- Lies under the heads of a robot's wheel bolts and presses two thin rim discs onto the hub.
- Discs: steel, 1.9 mm each, with a 42.2 centre hole.
- Hub flange behind them: 96 across. Its pilot, 41.8 across, stands 2.2 proud of the discs.
- Four M10 flange bolts on a 72 circle; their heads are 22.3 across.
- A 36 washer on the hub's end must remain free to come off.
- Rim nuts stand round the outside, leaving a clear circle of 104.
- The tyre's side force tilts the wheel with up to 129 N m; drive torque peaks at 210 N m.
- Mud, stones and hosing.
- Yearly need: 14,400.

Four bolt heads alone would press the thin discs in four spots and let them flex in between. A flat ring joins those spots and clamps the discs over the hub's whole flange.

So the outside is 96 mm, equal to the flange and 4 mm clear of the rim nuts. The 42.2 mm bore passes over the pilot and leaves the end washer free. Between these edges each 22.3 mm bolt head seats completely. Four 11 mm holes lie on the 72 mm circle.

The thickness is 3.04 mm, more than either disc. At 14,400 a year the ring is blanked and pierced in one stroke of a compound die from S235 strip. It is then tumbled to take off the burrs and painted black.

CAD program (FreeCAD, mm):

```python
"""Wheel ring. Under the wheel bolts: it clamps the discs to the hub's flange all round."""

import math
import FreeCAD as App
import Part
from FreeCAD import Vector

PLATE = 3.04
M10_CLEAR = 11
HUB_FLANGE_D = 96
WHEEL_BOLTS, WHEEL_BOLT_R, RIM_HOLE = 4, 36, 42.2


def ring_of(count, radius, start=0):
    return [(radius * math.cos(a := math.radians(start + k * 360 / count)), radius * math.sin(a)) for k in range(count)]


def bush(diameter, bore, length):
    return Part.makeCylinder(diameter / 2, length).cut(Part.makeCylinder(bore / 2, length))


ring = bush(HUB_FLANGE_D, RIM_HOLE, PLATE)
ring = ring.cut([Part.makeCylinder(M10_CLEAR / 2, PLATE, Vector(x, y, 0))
                 for x, y in ring_of(WHEEL_BOLTS, WHEEL_BOLT_R, 45)])

result = ring
Part.show(result)
```
